Round the nose of a 192 kg floor robot goes a bumper that carries a touch-sensitive air strip. Lengths are forward from the drive axle, heights from the floor.
- It rests on a steel front plate, upper face at height 160. Six M4 threads lie 13 mm inside a curve that reaches 340 forward and ±281 mm sideways.
- A steel band behind it reaches 344 forward and ±285 mm, from height 60 to 156.
- A steel sole plate lies under the bumper's lower edge, upper face at height 60. But for small sensor tabs, its edge reaches 380 forward and ±303 mm.
- A laser scanner 80 × 58 mm stands up through the plate, centred 297 forward. It looks out just above the bumper.
- The strip is 22 mm high and glued on low down. Its 4 mm air tube enters 30 mm right of centre, at height 72.
- Fixed stops stand behind both corners, 289 forward, with tips at ±253 mm.
- Limits: 400 forward and 660 mm wide, with 9 mm of strip; rearward to 115.

A long curved skin with a flange is work for a mould: ABS, 3.5 mm thick, open below so that the core draws out downward. It stands from 60.5 to 163.5 mm above the floor and is about 625 mm wide.

The flange on top lies on the front plate and takes the six screws. Mouldings this wide scatter in shrinkage, so the M4 screws pass through 5.5 mm holes. The flange is cut back behind the screws, with a 90 mm wide notch for the scanner. Toward the top the face steps back below the scanner's slot.

The lower face stays nearly upright, as the strip needs a continuous surface for glue. In a hard knock on a corner the skin bends about 1 mm and then meets the stop, so the steel takes the blow. On the nose the sole plate's edge does so, but only against what reaches below height 60; a higher obstacle can press the skin in by some 30 mm before the steel band holds it, and may crack it. The 6 mm hole for the air tube points forward, across the mould's opening direction, and is drilled.

The model, in build123d:

```python
"""Bumper. The nose points to -y; the origin lies on the floor under the middle of the drive axle."""

import math
from functools import cache
from build123d import *

SIDES = (1, -1)  # the robot's left, then its right
CUT = Mode.SUBTRACT
Z = (0, 0, 1)
FRAME_T = 4
SOLE_Z, DECKHEAD_Z = 56, 156  # undersides of the sole plate and of the front plate
SKIRT_LINE = (-340, 1, [(600, 13.5, 10), (159, 71, 10), (270, 90, 0)])
BUMPER_LINE = (-381, 1, [(681, 13, 0), (186, 62, 0), (318, 88, 0)])
BUMPER_END = -122
BUMPER_SCREWS_AT = (11, -11, 48, -48, 84, -84)
BUMPER_HOLE_D = 5.5  # its M4 screws have play for the moulding's shrinkage
WALL = 3.5
SCANNER_Y = -297


def sin(a):
    return math.sin(math.radians(a))


def cos(a):
    return math.cos(math.radians(a))


def tan(a):
    return math.tan(math.radians(a))


def facing(origin, normal):
    """A sketch plane whose x is the first horizontal direction across the normal."""
    return Plane(origin, x_dir=(0, 1, 0) if abs(normal[0]) > 0.99 else (1, 0, 0), z_dir=normal)


def peg(d, origin, way, length, draft=0):
    """A cylinder, or with draft a cone that widens along its way."""
    plane = Plane(origin, z_dir=way)
    return Solid.make_cone(d / 2, d / 2 + length * tan(draft), length, plane) if draft else Solid.make_cylinder(d / 2, length, plane)


def shape(points, r=0):
    """A flat polygon; r rounds its corners (one radius, or one a corner)."""
    with BuildSketch(mode=Mode.PRIVATE) as sk:
        Polygon(*(points if sum(a[0] * b[1] - a[1] * b[0] for a, b in zip(points, points[1:] + points[:1])) > 0 else points[::-1]), align=None)
        for point, radius in zip(points, r if isinstance(r, list) else [r] * len(points)):
            if radius:
                fillet(sk.vertices().sort_by_distance((*point, 0))[0], radius)
    return sk.face()


def oblong(w, h, r=0, at=(0, 0)):
    return shape([(at[0] + i * w / 2, at[1] + j * h / 2) for i, j in ((-1, -1), (1, -1), (1, 1), (-1, 1))], r)


def prism(plane, face, length):
    return Solid.extrude(plane * face, plane.z_dir * length)


def blend(*faces):
    """A ruled solid through placed faces."""
    return Solid.make_loft([f.outer_wire() for f in faces], ruled=True)


def funnel(plane, w, h, r, length, draft):
    """A rounded pocket that widens from its floor."""
    more = length * tan(draft)
    return blend(plane * oblong(w, h, r), plane.offset(length) * oblong(w + 2 * more, h + 2 * more, r + more))


def across(x):
    """The plane at x, with sketch coordinates y and z."""
    return Plane.YZ.offset(x)


def athwart(y):
    """The plane at y, with sketch coordinates x and z; it faces the nose."""
    return Plane.XZ.offset(-y)


def level(z):
    return Plane.XY.offset(z)


def bores(plane, points, d, depth=12):
    """Holes at points of a plane, from just above it down through a wall."""
    return [peg(d, plane.from_local_coords((u, v, 1)), -plane.z_dir, depth + 1) for u, v in points]


def line_point(line, heading, out=0.0, on=0.0):
    """The point of a curved line at a heading, moved outward, and on along the tangent."""
    apex, way, arcs = line
    x, y, start, h = 0, 0, 0, abs(heading)
    for r, end, straight in arcs:
        stop = min(h, end)
        x, y = x + r * (sin(stop) - sin(start)), y + r * (cos(start) - cos(stop))
        if h <= end:
            break
        x, y, start = x + straight * cos(end), y + straight * sin(end), end
    return math.copysign(1, heading) * (x + out * sin(h) + on * cos(h)), apex + way * (y - out * cos(h) + on * sin(h))


def line_edges(line, out):
    ends = [end for _, end, _ in line[2]]
    edges = [Edge.make_three_point_arc(*(line_point(line, h, out) for h in (-ends[0], 0, ends[0])))]
    for s in SIDES:
        for k, (_, end, straight) in enumerate(line[2]):
            if k:
                edges.append(Edge.make_three_point_arc(line_point(line, s * ends[k - 1], out, line[2][k - 1][2]), line_point(line, s * (ends[k - 1] + end) / 2, out), line_point(line, s * end, out)))
            if straight:
                edges.append(Edge.make_line(line_point(line, s * end, out), line_point(line, s * end, out, straight)))
    return edges


def line_end(line, side, out):
    return line_point(line, side * line[2][-1][1], out, line[2][-1][2])


def inside(line, out=0.0, back=-60):
    """All that lies inside a curved line, back to a straight edge."""
    x, y = line_end(line, 1, out)
    return Face(Wire([*line_edges(line, out), *Wire.make_polygon([(x, y), (x, back), (-x, back), (-x, y)], close=False).edges()]))


def through(outline):
    """All that lies within an outline in side view."""
    return prism(across(-350), shape(outline), 700)


BUMPER_Z = (SOLE_Z + FRAME_T + 0.5, DECKHEAD_Z + FRAME_T + WALL)


@cache
def bumper_form(depth):
    low, top = BUMPER_Z
    rows = [(low - depth, 0, 0), (112, -3, 1), (top - 9 - depth / 3, -7, 16), (top - depth, -14, 19)]  # height, inset, set-back
    return blend(*(Pos(0, back, z) * inside(BUMPER_LINE, out - depth * (0.5 if z > DECKHEAD_Z else 1), depth - 60) for z, out, back in rows))


def bumper_zone():
    return through([(-400, 0), (BUMPER_END + 1, 0), (BUMPER_END - 3, 200), (-400, 200)])


BUMPER_SCREWS = [line_point(SKIRT_LINE, h, -13) for h in BUMPER_SCREWS_AT]


def moulded_bumper():
    with BuildPart() as p:
        add(bumper_form(0) & bumper_zone())
        add(bumper_form(WALL), mode=CUT)
        add(blend(*(Pos(0, 0, z) * inside(SKIRT_LINE, out) for z, out in ((150, -26.4), (170, -26)))), mode=CUT)
        add([funnel(facing((0, SCANNER_Y, 150), Z), 90, 68, 6, 20, 1), *bores(level(BUMPER_Z[1]), BUMPER_SCREWS, BUMPER_HOLE_D, 6)], mode=CUT)
    return p.part


AIR_TUBE, AIR_HOLE_D = (-30, SOLE_Z + 16), 6  # x, z

with BuildPart() as p:
    add(moulded_bumper())
    add(bores(athwart(BUMPER_LINE[0]), [AIR_TUBE], AIR_HOLE_D), mode=CUT)

result = p.part
```
